- One of two side plates of a 3.2 t hand chain hoist. It carries half the load from the chain sheave to the top pin, and the inner ends of two gear spindles.
- Positions in mm from the sheave axis, y up:
  - sheave bush, 48.07 outside, pressed in at (0, 0)
  - two gear bushes, 22.07 outside, pressed in at (±44, 0.1)
  - top pin, 17.8, at (-33, 69)
  - stay bolt pilots, 10.4, at (±75, 43) and (0, -65)
  - roller journals, 13.8, at (-60, 23.5) and (60, -23.5)
  - spring pins for the gear cover, 5, at (39, -50) and (-55, 50)
  - stripper tab, 7 wide and 7.5 high, centred at (0, -49.75)
- Load at the top pin and at the sheave: 15.7 kN each at the rating; four times that without tearing. Gear bushes: about 12 kN each. The gear cover carries the outer ends of the spindles; their couple, about 220 N·m, puts about 1.6 kN on each spring pin.
- Body no wider than 200 mm. Outdoors.
- 6,000 a year.

Everything here is a hole in one plane, so the plate is blanked from 6 mm C45 and the bearing bores are finished by milling.

The top pin sets the thickness. Its bearing pressure is 15,700/(17.8 × 6) = 147 MPa. At four times the load, two shear planes of 18.6 × 6 mm above the hole carry 62.8 kN at 281 MPa. The outline rises to a 28 mm radius round that hole to give this metal.

The rest of the outline wraps the stay bolts and comes to 178 mm wide. The webs stay at or above one thickness, as piercing wants: 9 mm between sheave and gear seats, 6 mm between the stripper slot and the lowest bolt hole, 7 mm or more from bolt holes to the edge. The exception is the pin hole at (39, -50), 3.7 mm from the edge. Its pin keeps the gear cover from turning, at about 1.6 kN. Four times that, even straight at the edge, gives 6,400/(2 × 3.7 × 6) = 144 MPa in shear, so the edge holds. Both 5 mm pin holes are narrower than the plate is thick, too small to pierce in C45; they are drilled in the same setting as the bearing bores.

The stripper slot is 0.4 mm larger than the tab each way, so the tab drops in at assembly.

The part in build123d (millimetres):

```python
"""Gear plate."""

from build123d import *

JOURNAL_D = 42
PLATE_T = 6
PLATE = [(89, 55.5, 12), (-37.5, 101.5, 28), (-89, 46, 14), (-89, -23, 42), (0, -84.5, 28), (89, -23, 42)]
STAYS = [(-75, 43), (75, 43), (0, -65)]
STAY_HOLE = 10.5
TOP_PIN = (-33, 69)
TOP_PIN_D = 18
ROLLER_PIN = 14
ROLLERS = [(-60, 23.5), (60, -23.5)]  # the first stands above where the loaded fall leaves the sheave
COVER_PINS = [(39, -50), (-55, 50)]
COVER_PIN_D = 5
STRIPPER_T = 7
STRIPPER_TOP = -46
STRIPPER_TAB = 7.5
BUSH_WALL = 3
SPINDLE_D = 16
CENTRES = 44
SPINDLE_RISE = 0.1


def outline(corners):
    """A face from corners (x, y) or (x, y, radius)."""
    with BuildSketch() as face:
        with BuildLine():
            Polyline([c[:2] for c in corners], close=True)
        make_face()
        for x, y, r in (c for c in corners if len(c) == 3):
            fillet(face.vertices().sort_by_distance((x, y, 0))[0], r)
    return face.sketch


SPINDLES, BEARING_SEATS = ([(-CENTRES, y), (CENTRES, y)] for y in (SPINDLE_RISE, 0))
SHEAVE_SEAT, SPINDLE_SEAT = JOURNAL_D + 2 * BUSH_WALL, SPINDLE_D + 2 * BUSH_WALL
STAY_HOLES, ROLLER_HOLES = [(at, STAY_HOLE) for at in STAYS], [(at, ROLLER_PIN) for at in ROLLERS]
GEAR_HOLES = STAY_HOLES + ROLLER_HOLES + [(TOP_PIN, TOP_PIN_D)]


def drilled(blank, holes):
    with BuildPart() as piece:
        add(blank)
        for at, d in holes:
            with Locations(at):
                Hole(d / 2)
    return piece.part


def stripper_slot():
    with BuildSketch() as slot:
        with Locations((0, STRIPPER_TOP - STRIPPER_TAB / 2)):
            RectangleRounded(STRIPPER_T + 0.4, STRIPPER_TAB + 0.4, 0.5)
    return slot.sketch


holes = GEAR_HOLES + [(at, SPINDLE_SEAT) for at in SPINDLES] + [(at, COVER_PIN_D) for at in COVER_PINS]

with BuildPart() as plate:
    with BuildSketch():
        add(outline(PLATE))
        Circle(SHEAVE_SEAT / 2, mode=Mode.SUBTRACT)
        add(stripper_slot(), mode=Mode.SUBTRACT)
    extrude(amount=PLATE_T)

result = drilled(plate.part, holes)
```
